Between the elbow and wrist axes of a hand-guided lifting arm, 1,000 mm apart, a horizontal beam carries 100 kg at the wrist. It is welded to a flat on each hub, 51 mm from the elbow axis and 42 mm from the wrist axis; the flats are 63 and 61 mm wide, the elbow's is 94 mm high, and each has a 44 mm opening on the beam's centre line through which a 12 mm hose bundle has to run out of sight. The operator should not feel the beam sag or spring. Indoor use, 120 a year.

A box tube suits both the load and the hidden hose. The hubs' flats limit its width to about 61 mm, so it is 60 mm wide and stands 80 mm high, where height works hardest against bending.

With a 5 mm wall the section has 26,700 mm³: 981 N × 0.949 m = 931 N m gives 35 MPa at the elbow weld. Stiffness matters more than strength here, and the rated load bends the beam by only 1.2 mm at the wrist.

The ends are sawn square to a length of 1,000 − 51 − 42 = 907 mm, so they meet the flats without shaping and can be welded all round. The inside, 50 × 70 mm, takes the hose easily.

Two 25 mm holes in one side wall, 150 mm from each axis, let a fitter guide the hose through. They lie at mid-height, where bending stress is least. S355 tube is a stock item and welds readily.

The part in FreeCAD (millimetres):

```python
"""Forearm."""

import FreeCAD as App
import Part
from FreeCAD import Vector

forearm_wall = 5
plug_x, plug_d = 150, 25
forearm_length = 1000
forearm_width = 60
forearm_height = 80
elbow_hub_flat = 51
wrist_hub_flat = 42
Y = Vector(0, 1, 0)


def bore(part, at, way, d, depth):
    """Sinks a plain hole at the given point."""
    return part.cut(Part.makeCylinder(d / 2, depth, at, way))


def rounded_bar(width, height, radius):
    length = forearm_length - elbow_hub_flat - wrist_hub_flat
    corner = Vector(wrist_hub_flat - forearm_length, -width / 2, -height / 2)
    bar = Part.makeBox(length, width, height, corner)
    long_edges = [e for e in bar.Edges if e.BoundBox.XLength > length / 2]
    return bar.makeFillet(radius, long_edges)


def box_section(width, height, wall):
    outside = rounded_bar(width, height, 1.5 * wall)
    inside = rounded_bar(width - 2 * wall, height - 2 * wall, 0.5 * wall)
    return outside.cut(inside)


tube = box_section(forearm_width, forearm_height, forearm_wall)
for x in (-plug_x, plug_x - forearm_length):
    tube = bore(tube, Vector(x, -forearm_width / 2, 0), Y, plug_d, 2 * forearm_wall)

result = tube
Part.show(result)
```
